This panel closes the right end of a 32 kg bench machine and stands on two of its four feet. Positions are y from the base's front and z from the bench. The base is 60 mm high in front and rises at 45° to 90; the cabinet runs from y 200 to 408.8, up to z 510. Base and cabinet have inward lips 22 mm wide at the front bottom and the back top. M6 feet 15 mm high sit at y 45 and 365, 16 mm in from the outer face. The floor pan, 1.2 mm thick, lies between feet and panel, and takes an M4 screw at y 205 and a 4 mm locating stud at 125, both also 16 mm in; the back cover takes M4 screws at z 70, 235 and 450, 13 mm in. A drawer slide is screwed on at y 220 and 390, z 160. Fans of 80 mm, holes 71.5 mm apart, centre on (320, 75) and (285, 400). M14 hose unions pass at (345, 200), (380, 200) and (218, 132), an M20 one at (250, 233). Build 150 a year.

An L-shaped sheet follows base and cabinet, so one 1.2 mm DC01 panel ties them together. It is laser cut, folded, welded in and powder coated.

The bottom edge folds in as a 30 mm sole for feet and floor pan. Each foot carries about 32 × 9.81 / 4 = 78 N, and sits close to the wall to keep the lever short. The rear edge folds in 22 mm for the cover. Both flanges stop 4 mm short of the neighbouring lips, and reliefs of 1.5 mm at their ends keep the bends from tearing.

The fan guards are cut straight into the panel: nine slots of 4 mm at 8 mm pitch, whose centre lines end on a 74 mm circle, so there is no separate grille. Screws that pass through get 4.8 mm holes; those that end here get clinch nuts. Union holes have 0.6 mm of play. The cut edges are broken by 0.3 mm, because hands meet them.

The model, in build123d:

```python
"""Right side."""

import math
from build123d import *

UP = (0, 0, 1)
DOWN = (0, 0, -1)
LEFT = (-1, 0, 0)
RIGHT = (1, 0, 0)
BACK = (0, 1, 0)
SIDES = (-1, 1)
CUT = Mode.SUBTRACT


def seat(point, normal):
    """A place on a face, its z pointing out of that face."""
    return Location(Plane(point, x_dir=BACK if abs(normal[0]) == 1 else RIGHT, z_dir=normal))


SHEET = 1.2
RELIEF = 1.5
EDGE_BREAK = 0.3  # brushed onto the cut edges of the outer panels
CLEAR = {3: 3.6, 4: 4.8, 6: 7}  # ISO 273 coarse, for a welded and coated housing
PANEL_PLAY = 0.6
CLINCH = {3: (4.2, 6.3, 1.5), 4: (5.4, 7.9, 2), 6: (8.7, 11, 4)}  # hole, body, height
STUD_D = 4
HALF = 450
DEPTH = 410
INNER, REAR = HALF - SHEET, DEPTH - SHEET
FOOT_H = 15
BOTTOM = FOOT_H + SHEET
WALL_TOP, SLOPE = 60, 30
DECK = WALL_TOP + SLOPE
CABINET_Y, TOP = 200, 510
LIP, SOLE = 22, 30
FEET = [seat((s * (HALF - 16), y, FOOT_H), DOWN) for s in SIDES for y in (45, DEPTH - 45)]
PAN_SIDE_SCREWS = [seat((s * (HALF - 16), DEPTH / 2, FOOT_H), DOWN) for s in SIDES]
GUIDE_STUDS = [seat((s * (HALF - 16), 125, BOTTOM + SHEET), DOWN) for s in SIDES]  # locate the floor pan
COVER_SIDE_SCREWS = [seat((s * (HALF - 13), DEPTH, z), BACK) for s in SIDES for z in (70, 235, 450)]
VENT_W = 4
SLIDE_Z = 160
SLIDE_L = 200
SLIDE_Y = CABINET_Y + 5
SLIDE_HOLES = (15, SLIDE_L - 15)
SLIDE_SCREWS = [seat((s * HALF, SLIDE_Y + y, SLIDE_Z), (s, 0, 0)) for s in SIDES for y in SLIDE_HOLES]
AIR_D, HOSE_D, WASTE_D = 6, 8, 12
BULKHEAD = {AIR_D: 14, HOSE_D: 14, WASTE_D: 20}  # thread for each tube
WASTE_PORT = seat((HALF, 250, 233), RIGHT)
WATER_PORT, DETERGENT_PORT = (seat((HALF, y, 200), RIGHT) for y in (345, 380))  # both draw from cans that stand outside
OVERFLOW_PORT = seat((HALF, 218, 132), RIGHT)
FAN_HOLES = 71.5
FAN, WET_FAN, TRAY_FAN = FANS = [seat((-HALF, 262, 220), LEFT), seat((HALF, 320, 75), RIGHT), seat((HALF, 285, 400), RIGHT)]
FAN_CORNERS = [Pos(s * FAN_HOLES / 2, t * FAN_HOLES / 2) for s in SIDES for t in SIDES]
FAN_SCREWS = [fan * corner for fan in FANS for corner in FAN_CORNERS]


def folded(plane, points, t=SHEET):
    """The section of a folded sheet: the metal lies left of the line through the points."""
    near = [Vector(p) for p in points]
    ways = [(b - a).normalized() for a, b in zip(near, near[1:])]
    lefts = [Vector(-w.Y, w.X) for w in (ways[0], *ways, ways[-1])]
    far = [p + (a + b) * (t / (1 + a.dot(b))) for p, a, b in zip(near, lefts, lefts[1:])]
    with BuildSketch(plane) as section:
        Polygon(*near, *far[::-1], align=None)
        for k in range(1, len(near) - 1):
            inside, outside = (far, near) if ways[k - 1].cross(ways[k]).Z > 0 else (near, far)
            fillet(section.vertices().sort_by_distance(inside[k])[0], t)
            fillet(section.vertices().sort_by_distance(outside[k])[0], 2 * t)
    return section.sketch


def outline(plane, points):
    """A closed outline; a third number rounds that corner."""
    with BuildSketch(plane) as sketch:
        Polygon(*[p[:2] for p in points], align=None)
        for p in points:
            if len(p) > 2:
                fillet(sketch.vertices().sort_by_distance(p[:2])[0], p[2])
    return sketch.sketch


def slots(places, length, turn=0, width=VENT_W):
    with BuildSketch(*[Plane(p) for p in places]) as sketch:
        SlotOverall(length, width, rotation=turn)
    return sketch.sketch


def across(y):
    """The plane of x and z at that y."""
    return Plane.XZ.offset(-y)


def block(x, y, z, mode=Mode.ADD):
    """A box between the given limits."""
    with Locations((min(x), min(y), min(z))):
        Box(abs(x[1] - x[0]), abs(y[1] - y[0]), abs(z[1] - z[0]), align=Align.MIN, mode=mode)


def pierce(places, d, reach=5):
    with Locations(*places):
        Hole(d / 2, reach)


def break_edges(sheet, size):
    """Chamfers a sheet's cut edges on both faces. Round holes stay sharp, for clinch nuts and studs; size 0 leaves the sheet as the laser cuts it."""
    if size:
        cut = {f for f in sheet.faces() if 2 * f.area / sum(e.length for e in f.edges()) < SHEET}
        rims = {e for f in cut for e in f.edges()} & {e for f in sheet.faces() if f not in cut for e in f.edges()}
        chamfer([e for e in sheet.edges() if e in rims and not e.is_closed], size)


def on_side(places, side):
    return [p for p in places if p.position.X * side > 0]


def side_panel(side):
    """The L-shaped end of base and cabinet, with a sole for the feet and a flange for the back cover."""
    edge = 2 * SHEET
    sole, flange = (LIP + 4, DEPTH - 25), (BOTTOM + 26, TOP - LIP - 4)
    with BuildPart() as panel:
        corners = [(0, BOTTOM, edge), (REAR, BOTTOM), (REAR, TOP, edge), (CABINET_Y, TOP, edge), (CABINET_Y, DECK), (SLOPE, DECK, edge), (0, WALL_TOP, edge)]
        extrude(outline(Plane.YZ.offset(side * INNER), corners), SHEET, dir=(side, 0, 0))
        wall = (side * INNER, side * HALF)
        block(wall, (sole[0] - RELIEF, sole[1] + RELIEF), (BOTTOM, BOTTOM + edge + 1), CUT)
        block(wall, (REAR - edge - 1, REAR), (flange[0] - RELIEF, flange[1] + RELIEF), CUT)
        extrude(folded(across(sole[0]), [(side * (HALF - SOLE), BOTTOM), (side * HALF, BOTTOM), (side * HALF, BOTTOM + 6)][::side]), sole[1] - sole[0], dir=BACK)
        extrude(folded(Plane.XY.offset(flange[0]), [(side * HALF, REAR - 6), (side * HALF, REAR), (side * (HALF - LIP), REAR)][::side]), flange[1] - flange[0], dir=UP)
        pierce(on_side(FEET, side), CLINCH[6][0])
        pierce(on_side(GUIDE_STUDS, side), STUD_D)
        pierce(on_side(PAN_SIDE_SCREWS + COVER_SIDE_SCREWS, side), CLINCH[4][0])
        pierce(on_side(SLIDE_SCREWS + FAN_SCREWS, side), CLEAR[4])
        for k in range(-4, 5):  # the fans' guards
            extrude(slots([fan * Pos(0, 8 * k) for fan in on_side(FANS, side)], round(2 * math.sqrt(37**2 - (8 * k) ** 2))), 3, both=True, mode=CUT)
    return panel.part


edge_break = EDGE_BREAK

blank = side_panel(1)
with BuildPart() as panel:
    add(blank)
    pierce([WATER_PORT, DETERGENT_PORT, OVERFLOW_PORT], BULKHEAD[HOSE_D] + PANEL_PLAY)
    pierce([WASTE_PORT], BULKHEAD[WASTE_D] + PANEL_PLAY)
    break_edges(panel, edge_break)

result = panel.part
```
